This stem joins a paint cup's lid to the coupling above it, and paint passes up through it.

Heights are from the lid's top face. The lid is 4.5 mm thick at its centre, with a 12.2 mm hole that has two flats 10.7 mm apart, both measured at the underside, and widens upward by 2 degrees a side; an M12 × 1 locknut, 4 mm thick, goes underneath. From above, a tubular brass shank of 9.04 mm diameter is pressed in, with its end at +15.5 mm. A coupling nut on that shank reaches down to +32.7 mm and needs 3 mm to drop. From below comes an 8 mm tube with M8 × 0.75 on its top 10 mm, ending at +15 mm.

A jolted full cup bends the stem with 3 N·m at the lid. It mustn't turn in the lid when the coupling is tightened, or leak. Thinner is used daily. Make 30,000 a year.

The stem is a stepped tube, turned from 6061-T6 bar, with the tail's flats milled and the outside polished. It stops at +29.5 mm, leaving the coupling nut its 3 mm.

From the top, a 9 mm H7 bore takes 14 mm of the shank down to a floor. Below the floor are 9 mm of M8 × 0.75, then a plain 8.3 mm bore to the bottom. This long bore stands 0.15 mm clear of the tube and catches it when a hard knock bends it.

The 17.5 mm body shoulders on the lid. The M12 tail is 11 mm long: it passes the lid and locknut with 2.5 mm left over. Flats 10.5 mm apart key it in the hole with 0.1 mm on each side at the underside, and sealant closes the gap. The tail is the weakest place; 3,000 N·mm over about 79 mm³ gives 38 MPa, far below yield.

The part in FreeCAD (millimetres):

```python
"""Lid stem."""

import math

import FreeCAD as App
import Part
from FreeCAD import Vector

M12 = (12, 1)
M8 = (8, 0.75)
JOINT_D = 9
JOINT_GRIP = 14
LID_STEM_D, LID_STEM_TOP = 17.5, 185
LID_STEM_TAIL, LID_STEM_AF, LID_STEM_TAPPED = 11, 10.5, 9  # the tail's flats key it in the lid
JOINT_FLOOR = LID_STEM_TOP - JOINT_GRIP
LID_TOP = 155.5
TUBE_SEAT_D = 8.3


def core(thread):
    """The diameter of a thread's relief and of its first chamfer."""
    return round(thread[0] - 1.4 * thread[1], 1)


top, floor, r = LID_STEM_TOP - LID_TOP, JOINT_FLOOR - LID_TOP, LID_STEM_D / 2

# The head narrows by 1.3 over its last 9, with a 60 radius below and a 1.5 radius at the rim
lean = math.atan2(1.3, 9)
bend = 60 * math.tan(lean / 2)
rim = 1.5 * math.tan((math.pi / 2 - lean) / 2)


def arc(x, z, radius, start, end):
    """An arc in the XZ plane about (x, z), between two angles in radians."""
    points = [
        Vector(x + radius * math.cos(a), 0, z + radius * math.sin(a))
        for a in (start, (start + end) / 2, end)
    ]
    return Part.Arc(*points).toShape()


bend_arc = arc(r - 60, top - 9 - bend, 60, 0, lean)
rim_arc = arc(r - 1.3 - rim, top - 1.5, 1.5, lean, math.pi / 2)
bend_start, bend_end = bend_arc.Vertexes[0].Point, bend_arc.Vertexes[-1].Point
rim_start, rim_end = rim_arc.Vertexes[0].Point, rim_arc.Vertexes[-1].Point
profile = Part.Wire([
    Part.makeLine(Vector(0, 0, 0), Vector(r, 0, 0)),
    Part.makeLine(Vector(r, 0, 0), bend_start),
    bend_arc,
    Part.makeLine(bend_end, rim_start),
    rim_arc,
    Part.makeLine(rim_end, Vector(0, 0, top)),
    Part.makeLine(Vector(0, 0, top), Vector(0, 0, 0)),
])
head = Part.Face(profile).revolve(Vector(0, 0, 0), Vector(0, 0, 1), 360)

tail = Part.makeCylinder(M12[0] / 2, LID_STEM_TAIL, Vector(0, 0, -LID_STEM_TAIL))
end_edges = [e for e in tail.Edges if e.BoundBox.ZMax < -LID_STEM_TAIL + 0.1]
tail = tail.makeChamfer((M12[0] - core(M12)) / 2, end_edges)
tail = tail.common(
    Part.makeBox(
        2 * M12[0], LID_STEM_AF, 2 * LID_STEM_TAIL,
        Vector(-M12[0], -LID_STEM_AF / 2, -LID_STEM_TAIL),
    )
)

result = head.fuse(tail)
result = result.cut(Part.makeCylinder(M8[0] / 2, LID_STEM_TAIL + top, Vector(0, 0, -LID_STEM_TAIL)))
result = result.cut(Part.makeCylinder(JOINT_D / 2, JOINT_GRIP, Vector(0, 0, floor)))
result = result.cut(
    Part.makeCylinder(
        TUBE_SEAT_D / 2, LID_STEM_TAIL + floor - LID_STEM_TAPPED, Vector(0, 0, -LID_STEM_TAIL)
    )
)
result = result.removeSplitter()

Part.show(result)
```
